Servo motors get hot enough to burn a hand, and the fitter reaches for the rear end first. A warning sign goes there.

- It sits on the end of a painted, die-cast aluminium cap, in a flat round recess 69 mm across and 0.6 mm deep. The recess's centre is the datum.
- It must be seen at arm's length, and it must be plain to the person applying it which way is up.
- Coolant mist, oily gloves and wiping must not lift its edges.
- It goes on by hand as the last step of assembly.

12,000 a year.

Self-adhesive polyester film stands oil and wiping, and at this volume a steel-rule die cuts it cheaply. The ground is yellow. A blank yellow label warns nobody of a burn, so the hot-surface sign, ISO 7010 W017, is printed on it in black: a triangle 24 mm on a side is 21 high, and leaves about 1.5 mm above and below. A clear polyester film over the print, counted in the label's thickness, keeps wiping from wearing the sign away.

With its clear film the label is 0.15 mm thick in a recess of 0.6, so its edge lies below the rim and a glove passes over it. The label is about 33 mm wide over its rounded corners and 24 high. Its farthest corner is about 18 mm from the centre, which leaves some 16.5 mm of flat metal round it for placing by eye.

The outline has a broad base that narrows to a rounded head 16.6 mm wide. It is symmetric only about the upright, so it can't be mistaken for upside down. The base's corners have a radius of 1.5 mm and the head one of 8, since sharp corners are where film starts to peel.

CAD program (CadQuery, mm):

```python
"""Warning label."""

import cadquery as cq

LABEL_T = 0.15
SIGN_W, SIGN_BASE, SIGN_R, SIGN_TOP = 36, -8, 8, 16  # printed in black with ISO 7010 W017, 24 on a side

SIGN_SIDE = [(SIGN_W / 2, SIGN_BASE), (SIGN_R + 0.3, SIGN_TOP - SIGN_R - 2), (SIGN_R + 0.3, SIGN_TOP)]
SIGN = SIGN_SIDE + [(-x, y) for x, y in SIGN_SIDE[::-1]]

label = (
    cq.Workplane("XY")
    .polyline(SIGN)
    .close()
    .extrude(LABEL_T)
    .edges("|Z and >Y")
    .fillet(SIGN_R)
    .edges("|Z and <Y")
    .fillet(1.5)
)

result = label
```
